One coil sits on each of a motor core's 24 teeth, 15° apart, and eight in series make a phase. Radii count from the motor's axis, heights from the stack's middle.

- Turns: 15, fixed by the 48 V supply.
- Current: 5 A rms continuously, 16 A briefly. Losses should be as low as the room allows.
- Former: the lined tooth is 2.5 mm wide. End caps make it 15.3 mm long over all, with edges rounded 0.5 mm.
- Posts on the caps leave 5.25 mm, from radius 19.25 to 24.5.
- Neighbouring coils may not touch.
- Both ends go straight down to a ring-shaped board, 9.1 to 9.9 mm below the middle. They are soldered at its bore, near radius 19.65.
- Wound by machine, then potted in the core; 240,000 a year.

Both ends are wanted at the inner end of the tooth, so I wind an even number of layers: eight turns outward, seven back. Eight to a layer in 5.25 mm allows 0.65 mm each. That is 0.6 mm copper with a thin enamel, and the next size up wouldn't fit.

The first layer's centre line runs 1.575 mm from the tooth's middle and the second's 2.225. Crest on crest, the copper of neighbouring coils still keeps 0.27 mm apart at the closest. The first layer bends at 0.825 mm on its centre line, which is the cap's 0.5 mm edge plus half the pitch.

Each end drops straight past the board and stands 0.2 mm out of it for the solder. At 5 A the copper carries 18 A/mm², so the coil depends on being potted: its 0.58 m of wire loses about 0.9 W cold.

The part in build123d (millimetres):

```python
"""Coil. 15 turns round a tooth that points along X; both ends run down to the board.

The origin is at the stack's middle height, 21.85 out from the motor's axis, in the middle of the coil's width.
"""

from build123d import *

STACK_L = 14.5  # held to half a sheet, by measuring each stack and adding or taking off one
STACK_Z = 3.3
STACK_MID = STACK_Z + STACK_L / 2
TOOTH_W = 2.3
SHOE_BACK = 19.15  # from the axis to the back of a tooth's shoe
LINER_T = 0.1
WIRE_D = 0.6  # copper
WIRE_PITCH = 0.65  # IEC 60317-13 grade 1, class 200: 0.649 over the enamel at most
LAYER_TURNS = 8
TAIL_OUT = 0.2  # wire ends and solder, beyond the board
COIL_W = LAYER_TURNS * WIRE_PITCH
COIL_H = 2 * WIRE_PITCH
COIL_R = SHOE_BACK + LINER_T + COIL_W / 2
COIL_SIDE = (TOOTH_W + WIRE_PITCH) / 2 + LINER_T  # first layer, from the tooth's middle
COIL_START = (COIL_R - (COIL_W - WIRE_PITCH) / 2, COIL_SIDE)
SADDLE_T = 0.4  # under the coil's head
SADDLE_R = 0.5  # the wire bends round it
CARRIER_POST = (0.45, 1.4, SADDLE_T + COIL_H + 0.15)  # thick, wide, high; the board lies on it, clear of the coil
COIL_HEAD = STACK_L / 2 + SADDLE_T + WIRE_PITCH / 2  # first layer, from the stack's middle
WIRE_BEND = SADDLE_R + WIRE_PITCH / 2  # first layer's centre line
BOARD_T = 0.8
BOARD_TOP = STACK_Z - CARRIER_POST[2]
BOARD_Z = BOARD_TOP - BOARD_T


def coil_corners():
    """The wire's way and its bends' radii: outward along the tooth in the first layer, back in the second."""
    # The layers lie crest on crest, which is the most room that they can take
    rows = [COIL_START[0] - COIL_R + turn * WIRE_PITCH for turn in range(LAYER_TURNS)]
    side, head = COIL_SIDE + WIRE_PITCH, COIL_HEAD + WIRE_PITCH
    tail = BOARD_Z - TAIL_OUT - STACK_MID
    corners = []
    for x in rows:
        corners += [(x, COIL_SIDE, -COIL_HEAD), (x, COIL_SIDE, COIL_HEAD), (x, -COIL_SIDE, COIL_HEAD), (x, -COIL_SIDE, -COIL_HEAD)]
    corners[-1] = (rows[-1], -COIL_SIDE, -head)
    for x, next_x in zip(rows[::-1], rows[-2::-1]):
        corners += [(x, side, -head), (x, side, head), (next_x, -side, head), (next_x, -side, -head)]
    bends = corners[1:-1]
    return [(rows[0], COIL_SIDE, tail), *bends, (rows[0], -side, tail)], [WIRE_BEND + abs(z) - COIL_HEAD for _, _, z in bends]


corners, radii = coil_corners()
with BuildPart() as coil:
    with BuildLine() as wire:
        FilletPolyline(*corners, radius=radii)
    with BuildSketch(Plane(origin=corners[0])):
        Circle(WIRE_D / 2)
    sweep(path=wire.wire())

result = coil.part
```
